A grab cylinder with a 40 mm bore needs its tube; five go into each grab, or 600 a year. Distances are from the end where a base cap is welded on, its 40.2 mm spigot entering 3 mm. The piston seal travels between 12 and 123 mm. At the other end a gland screws in with an M44 × 1.5 thread and seats on the end face at 182 mm. Its O-ring seals in the 40 mm bore at 150 mm, and oil must enter at 138 mm through a welded port boss with a 7.7 mm spigot. Pressure is 200 bar, with peaks of 250. At full stroke the piston stops against the gland with 31 kN. The tube works outdoors between plates 73 mm apart.

Pressure sets the wall and welding sets the order of work. Drawn S355 tube, 50 mm outside, leaves a 5 mm wall; 250 bar stresses its bore to 25 × (25² + 20²) / (25² − 20²) = 114 MPa. It also welds readily to cap and port boss.

Those welds pull the bore out of round, so it is bored true and honed to 40 H8 only afterwards. A 40.5 mm relief over the first 8 mm lets the hone run out before the cap, and the piston seal never reaches it.

The thread takes the last 20 mm. At its relief groove 422 mm² remains, so the 31 kN stop load gives 74 MPa. A taper from 42.5 to 40 mm leads the gland's O-ring into the bore. The 8 mm port hole opens ahead of that ring. The piston seal, however, must cross the hole on its way in, and a sharp edge there could cut it. The hole's edge in the bore is therefore rounded to 0.5 mm, and only after honing, which would sharpen it again.

The model, in CadQuery:

```python
"""Barrel."""

from math import cos, radians, sin
import cadquery as cq

EDGE = 1  # chamfer and lead-in
SLOT_PLAY = 0.3  # the relief groove's diameter exceeds the thread's by this
RELIEF = 3
M44_FINE = (44, 1.5, 42.5)
STROKE = 105
BARREL_D = 50
BORE = 40
BARREL_START = 57
CAP_FACE = 60
HONE_RELIEF_D, HONE_RELIEF_L = 40.5, 8  # the bore is honed after all welding, and the hone runs out here
PISTON_L = 44
PISTON_NOSE = 20
GLAND_NOSE = 12
GLAND_SEAT = 50
BARREL_THREAD, BARREL_LEAD = 20, 3.5
GLAND_AT = CAP_FACE + PISTON_L - PISTON_NOSE + STROKE
BARREL_L = GLAND_AT + GLAND_SEAT - BARREL_START
ROD_PORT = (GLAND_AT + GLAND_NOSE / 2, -18)  # distance from the pin at the cylinder's base, which lies 57 before this tube's cap end, and angle round the tube
PORT_HOLE = 8
PORT_ROUND = 0.5  # on the hole's edge in the bore, which the piston seal crosses on its way in; made after honing


def polar(radius, angle, z=0):
    return cq.Vector(radius * cos(radians(angle)), radius * sin(radians(angle)), z)


def turned(*corners):
    """A turned piece, from (diameter, z) corners."""
    return (
        cq.Workplane("XZ")
        .polyline([(d / 2, z) for d, z in corners])
        .close()
        .revolve(360, (0, 0), (0, 1))
    )


port_z, port_angle = ROD_PORT[0] - BARREL_START, ROD_PORT[1]
thread, minor, relief = BARREL_L - BARREL_THREAD, M44_FINE[2], BARREL_L - BARREL_THREAD - RELIEF
groove = M44_FINE[0] + SLOT_PLAY

barrel = turned(
    (BORE, HONE_RELIEF_L), (HONE_RELIEF_D, HONE_RELIEF_L - EDGE), (HONE_RELIEF_D, 0), (BARREL_D - 2 * EDGE, 0),
    (BARREL_D, EDGE), (BARREL_D, BARREL_L), (M44_FINE[0], BARREL_L), (M44_FINE[0], thread), (groove, thread),
    (groove, relief), (minor, relief), (BORE, relief - BARREL_LEAD),
)

port_plane = cq.Plane(
    origin=polar(BARREL_D / 2, port_angle, port_z), xDir=(0, 0, 1), normal=polar(1, port_angle)
)
barrel = barrel.cut(cq.Workplane(port_plane).circle(PORT_HOLE / 2).extrude(-(BARREL_D - BORE)))

# The hole's inner edge is centred close to the bore's wall
port_mouth = polar(BORE / 2, port_angle, port_z).toTuple()
barrel = barrel.edges(cq.selectors.NearestToPointSelector(port_mouth)).fillet(PORT_ROUND)

result = barrel
```
